- Keeps rain and splashes out of a row of air slots in a battery box's upright wall.
- Datum: the middle of the row, on the wall's outer face.
- The row is 233 mm wide and 24 mm high, with 23 cm² of opening. The hood must not choke it.
- One row lies close under the box's lid, whose underside is 27 mm above the datum.
- The wall is 1.9 mm sheet steel, painted together with the hood.
- Hands reach the edges when the box is cleaned. The shop's deburring tumbler takes pieces up to 300 mm long.
- No load but a knock.
- Two of the box's walls need one in every chassis, so 200 a year.

Rain falls and splashes, so the slots need a roof and a skirt in front. One bend in a laser-cut strip of 1.9 mm DC01 makes both, and the roof's edge is stitch-welded to the wall. Rain that runs down the wall would seep between the stitches and into the slots, so a bead of paintable seam sealer closes the joint along the roof's top before painting.

The roof's top stands 16 mm above the row's middle and 11 mm below the lid. Its underside clears the slots' tops by 2 mm. The skirt is 40 mm high and ends 24 mm below the middle, 12 mm lower than the slots.

The skirt's outer face is 18 mm from the wall, which leaves a gap of 16.1 mm. Over the hood's 260 mm width that is 42 cm², nearly twice the slots' opening. The width covers the row by 13.5 mm at each end and still fits the tumbler, which breaks the edges. The ends stay open, so driven rain from the side is the hood's weak point.

The part in CadQuery (millimetres):

```python
"""Vent hood. Keeps rain out of a row of slots; its skirt lies on z = 0, and its roof points to the wall along +z.
+y is up and the roof's top lies on y = 0, so the middle of the row, on the wall's outer face, is at (0, -16, 18)."""

import cadquery as cq

SHEET = 1.9
BEND_R = 2
HOOD_W = 260
HOOD_H = 40
HOOD_OUT = 18

outer_r = BEND_R + SHEET

result = (
    cq.Workplane("YZ")
    .moveTo(-HOOD_H, 0)
    .lineTo(-outer_r, 0)
    .tangentArcPoint((0, outer_r), relative=False)
    .lineTo(0, HOOD_OUT)
    .lineTo(-SHEET, HOOD_OUT)
    .lineTo(-SHEET, outer_r)
    .tangentArcPoint((-outer_r, SHEET), relative=False)
    .lineTo(-HOOD_H, SHEET)
    .close()
    .extrude(HOOD_W / 2, both=True)
)
```
